At the end of its opening stroke a small air piston would strike a metal wall with up to 344 N behind it, 120 times a minute, and this part is the cushion between them. It stays in a recess 14 mm across and 1 mm deep in the piston's front face, round a 7.96 mm rod, and must touch the wall when the piston face is still 0.5 mm away, then yield about 0.2 mm. It lives in greased air at minus 10 to 60 °C, and 2,000 are needed a year.

Grease and temperature suit nitrile rubber, and a flat ring can be cut from 1.5 mm sheet on a steel-rule die, hole and outline in one stroke. A moulded ring would need a mould for no gain in shape.

The thickness follows from the recess: 1 mm sits inside and 0.5 mm stands out to meet the wall first. The outside is 14.4 mm, so the ring is squeezed 0.2 mm a side and holds itself in place without glue. The 9 mm hole leaves about 0.5 mm round the rod before fitting, some of which the squeeze uses up.

Over roughly 90 mm² the full 344 N presses with 3.8 MPa. How far the ring yields at low pressure, and how it wears, must be tested.

CAD program (CadQuery, mm):

```python
"""Bumper."""

import cadquery as cq

BUMPER = (14, 9, 1.5)  # outside, inside, thickness
BUMPER_GRIP = 0.4

# Cushions the end of the opening stroke
bumper = (
    cq.Workplane("XY")
    .circle((BUMPER[0] + BUMPER_GRIP) / 2)
    .circle(BUMPER[1] / 2)
    .extrude(BUMPER[2])
)

result = bumper
```
